A 450 W vacuum motor stands upright in the head of a dust-collecting tower, and this piece holds its upper end, keeps its vibration from the cover and stops it turning. From the motor's top face, its bearing cap is 30 mm in diameter with two flats 25 mm apart, 9 mm deep; the cover has a ring of 36 mm bore and 1.4 mm wall that starts 4 mm below that face, ribs 3 mm above it, and two slots right through the ring, 6.2 mm wide, on a line parallel to the flats. Torque peaks at 0.25 N·m in warm exhaust air, and 100,000 motors a year need one each.

It has to be soft in every direction but still pass torque, so I press a cup in EPDM, which stands warm air. The bore is 29.2 mm with flats 24.6 mm apart, so it grips the 30 mm cap and cannot turn on it. The outside is 35.8 mm, an easy fit in the 36 mm ring until the cap stretches it tight.

Two lugs, 6 mm wide and 43 mm over their ends, stand in the ring's slots. At 0.25 N·m each takes about 0.25 / 0.0375 = 7 N where it meets the ring. The side wall is 3.3 mm thick at the round and 5.6 mm at the flats. The 3.2 mm top fills the 3 mm gap under the ribs with 0.2 mm of squeeze. An 80 mm motor and the mouldings round it can vary by more than that, so what keeps the motor from rattling up and down is the side wall: 3.3 mm of rubber pressed into the 3 mm between cap and ring. A 12 mm hole goes through the top. All faces draw along one axis, so a plain two-part press mould is enough.

The model, in build123d:

```python
"""Upper mount, as it stands in the tower: z is up, and the motor's top face lies at z = 401."""

from build123d import *

DRAFT = 0.6  # lean of upright walls where a call sets none; all calls for this part set 0
FAN_Z = 321
FAN_L = 80
FAN_FLATS, FAN_KEY_W = 25, 6  # flats on its bearing cap and lugs on the upper mount take its torque
PLANES = {"z": (Plane.XY, 1), "y": (Plane.XZ, -1), "x": (Plane.YZ, 1)}


def outline(*corners):
    """A sketch through corners (u, v) or (u, v, radius)."""
    face = Face(Wire.make_polygon([c[:2] for c in corners]))
    for u, v, radius in (c for c in corners if len(c) > 2 and c[2]):
        face = face.fillet_2d(radius, [face.vertices().sort_by_distance((u, v, 0))[0]])
    return face


def rect(u0, u1, v0, v1, radius=0):
    return outline((u0, v0, radius), (u1, v0, radius), (u1, v1, radius), (u0, v1, radius))


def centred(width, length, radius=0):
    return rect(-width / 2, width / 2, -length / 2, length / 2, radius)


def disc(d):
    return Face(Wire.make_circle(d / 2))


def prism(sketch, start, end, along="z", draft=DRAFT, at=(0, 0)):
    """The sketch (x, y along z; x, z along y; y, z along x), extruded from start to end."""
    plane, sign = PLANES[along]
    start, end = sign * start, sign * end
    solid = Solid.extrude(Pos(*at, start) * sketch, (0, 0, end - start))
    if draft:
        sides = [f for f in solid.faces() if abs(f.normal_at().Z) < 0.5]
        solid = solid.draft(sides, Plane((0, 0, start), z_dir=(0, 0, end - start)), draft)
    return plane.location * solid


def pad(sketch, start, end, along="z", draft=DRAFT, at=((0, 0),), mode=Mode.ADD):
    add([prism(sketch, start, end, along, draft, place) for place in at], mode=mode)


def pocket(sketch, start, end, along="z", draft=DRAFT, at=((0, 0),)):
    pad(sketch, start, end, along, draft, at, Mode.SUBTRACT)


def hole(d, start, end, along="z", at=((0, 0),)):
    pocket(disc(d), start, end, along, 0, at)


z = FAN_Z + FAN_L
with BuildPart() as mount:
    pad(disc(35.8), z - 7, z + 3.2, draft=0)
    pad(centred(43, FAN_KEY_W, 1), z - 7, z - 1, draft=0)
    pocket((disc(29.2) & centred(40, FAN_FLATS - 0.4)).face(), z - 7, z, draft=0)
    hole(12, z, z + 3.2)

result = mount.part
```
